A small compression spring keeps the drive pawl of an indexing head pressed toward its ratchet plate. Pawl and spring ride on a swinging plate, and this part gives the spring its fixed seat.

- Datums: the swinging plate's rear face and the axis of an 8 mm hole through that plate, which is 8 mm thick. The part stands in that hole.
- Spring: 6 mm outside, 24 mm free length, 16 mm when fitted, about 7 N. Its axis crosses the hole's axis at a right angle, 5.85 mm behind the plate.
- The spring's other seat, in the pawl, is 14.5 mm from the hole's axis.
- When the pawl rocks back, its flat side comes within 6.5 mm of the hole's axis.
- The housing cover is 24 mm behind the plate.
- The spring must not jump out in one million swings.
- 300 a year.

With 16 mm of spring and only 14.5 mm between the pawl's seat and the post's axis, the spring has to end 1.5 mm beyond that axis. So it sits in a pocket drilled crosswise into the post.

The pocket is 6.5 mm across for the 6 mm spring and 7.5 mm deep, and nearly half of the spring's length is held in it. That keeps the spring from buckling or jumping out. Behind it 4.5 mm of steel remain, ample for 7 N.

The post is 12 mm across. The pawl's side comes within 6.5 mm of the axis, so 0.5 mm stays free. It stands 13 mm above the plate, which leaves 3.9 mm of solid end over the pocket.

An 8 mm shank presses into the plate's full thickness, and the step to 12 mm stops it at the right height. The pocket is turned to face the pawl before pressing. Only the spring rubs in the pocket, lightly and in grease, so C45 is turned and left soft, then blackened.

The model, in FreeCAD:

```python
"""Spring post.

z runs to the rear along the hole's axis, from the plate's front face; the brief's datum, the rear face, is at z = 8.
"""

import FreeCAD as App
import Part
from FreeCAD import Vector

TIGHT = 0.03
END_FLOAT = 0.1
CARRIER_AT = -48
CARRIER_T = 8
CARRIER_FACE = CARRIER_AT + CARRIER_T
PLATE_AT = -39
PLATE_T = 12
PIVOT = (34.5, -51)
PAWL_BACK = 17
PAWL_AT = CARRIER_FACE + END_FLOAT
PAWL_T = 11.5
PAWL_MIDDLE = PAWL_AT + PAWL_T / 2
POST, POST_D, POST_SHANK, POCKET_D, POCKET = (62, -38), 12, 8, 6.5, 4
PAWL_SPRING = dict(wire=0.6, outer=6, active_coils=10, free_length=24, fitted_length=16)
PAWL_SEAT = PIVOT[0] + PAWL_BACK - POCKET
POST_SEAT = PAWL_SEAT + PAWL_SPRING["fitted_length"]

NUT_AT = PLATE_AT + PLATE_T
CHAMFER = 0.5

shank_r = (POST_SHANK + TIGHT) / 2
post_r = POST_D / 2
height = NUT_AT - CARRIER_AT

outline = Part.makePolygon([
    Vector(0, 0, 0),
    Vector(shank_r - CHAMFER, 0, 0),
    Vector(shank_r, 0, CHAMFER),
    Vector(shank_r, 0, CARRIER_T),
    Vector(post_r, 0, CARRIER_T),
    Vector(post_r, 0, height),
    Vector(0, 0, height),
    Vector(0, 0, 0),
])
post = Part.Face(outline).revolve(Vector(0, 0, 0), Vector(0, 0, 1), 360)

pocket = Part.makeCylinder(
    POCKET_D / 2,
    POST_D,
    Vector(POST_SEAT - POST[0], 0, PAWL_MIDDLE - CARRIER_AT),
    Vector(-1, 0, 0),
)

result = post.cut(pocket)
Part.show(result)
```
